A stone router catches its cutting water in a long trough between two walls. This part is the rear third of it, where the water is drawn off. 60 are needed a year.

Datum: middle of the floor, x across, y rearward.
- The walls' inner faces stand at x ±800. Liners 2 mm thick continue upward from 42 above the underside.
- The next trough section butts against it at y −582, the bed's end plate at y +582.
- Cross tubes 80 wide support it at y −84 and +456.
- A pump well, tube 150 outside, passes through at (−195, 51).
- A standpipe, 50 outside, passes through at (−420, 190).
- A drain pipe, 50 outside and 46 inside, butts against the underside at (500, 200).
- It stands in abrasive water about 25 deep, all day, and must stay tight.

Standing water and grit would soon get under paint, so I use 304 sheet and leave it unpainted. At 2 mm it matches the liners, and the cross tubes carry the load.

One laser-cut blank with both sides bent up gives a floor without a long seam in the water. The sides stand 42 high and 1,598 apart outside, in the 1,600 between the walls. The inner bend radius is 2, equal to the sheet. The length is 1,163, in the 1,164 between the neighbours.

The tray is lowered into a finished frame. A tray that filled the space would have no room in either direction: bent 0.5 too wide, or with the walls welded 0.5 too close, it wouldn't lie flat between them. Set in the middle, this one has 1 on each side and 0.5 at each end. The welds close the ends. Each side's upper edge stands 1 inward of its liner, half the sheet, and the weld between the two covers the gap behind.

Two neighbours must follow, and I ask their designers for it. The other two trough sections come to the same 1,598 by 1,163, so that the sides line up and the row of three has 3 of room in length. The end sheet that stands inside the tray comes down from 1,596 to 1,593 wide: the sides are 1,594 apart inside, which leaves it 0.5 on each side for its weld.

The well and standpipe pass through, so their holes are 150.3 and 50.3: enough to slide the tubes in, and tight enough to weld. The drain pipe only butts against the underside, so its hole is the pipe's 46 bore and leaves no ledge to hold grit. All three holes lie between the cross tubes; the well's edge clears the nearer tube by 20.

The part in CadQuery (millimetres):

```python
"""Drain tray."""

import cadquery as cq

BED_L = 3500
WALL_IN = 800
TUBE_R = 8
SIDE_TUBE_Z = 210
END_T = 4
SILL_Z = 340
CROSS_TUBE, CROSS_PITCH = 80, 540
CROSS_Y = [BED_L / 2 + k * CROSS_PITCH for k in range(-3, 4)]
TRAY_T, TRAY_Z, TRAY_L = 2, SIDE_TUBE_Z + TUBE_R + CROSS_TUBE, (BED_L - 2 * END_T) / 3
SIDE_ROOM, END_ROOM = 1, 0.5  # at each side and each end, to lower the tray into the welded frame
DRAIN_D = 50
DRAIN_WALL = 2
DRAIN_AT = (500, 200)
WELL_D = 150
STANDPIPE_AT = (-420, 190)
PUMP_X = -195
PUMP_SUCTION = 135
DRAIN_TRAY_Y, WELL_Y = BED_L - END_T - TRAY_L / 2, CROSS_Y[5] + PUMP_SUCTION


def make_tray():
    width, length, high = 2 * (WALL_IN - SIDE_ROOM), TRAY_L - 2 * END_ROOM, SILL_Z - TRAY_Z
    inside = (
        cq.Workplane("XY", origin=(0, 0, TRAY_T))
        .box(width - 2 * TRAY_T, length, high - TRAY_T, centered=(True, True, False))
        .edges("|Y and <Z")
        .fillet(TRAY_T)
    )
    return (
        cq.Workplane("XY")
        .box(width, length, high, centered=(True, True, False))
        .edges("|Y and <Z")
        .fillet(2 * TRAY_T)
        .cut(inside)
    )


tray = (
    make_tray()
    .copyWorkplane(cq.Workplane("XY", origin=(0, 0, TRAY_T)))
    .pushPoints([DRAIN_AT])
    .hole(DRAIN_D - 2 * DRAIN_WALL)
    .pushPoints([STANDPIPE_AT])
    .hole(DRAIN_D + 0.3)
    .pushPoints([(PUMP_X, WELL_Y - DRAIN_TRAY_Y)])
    .hole(WELL_D + 0.3)
)

result = tray
```
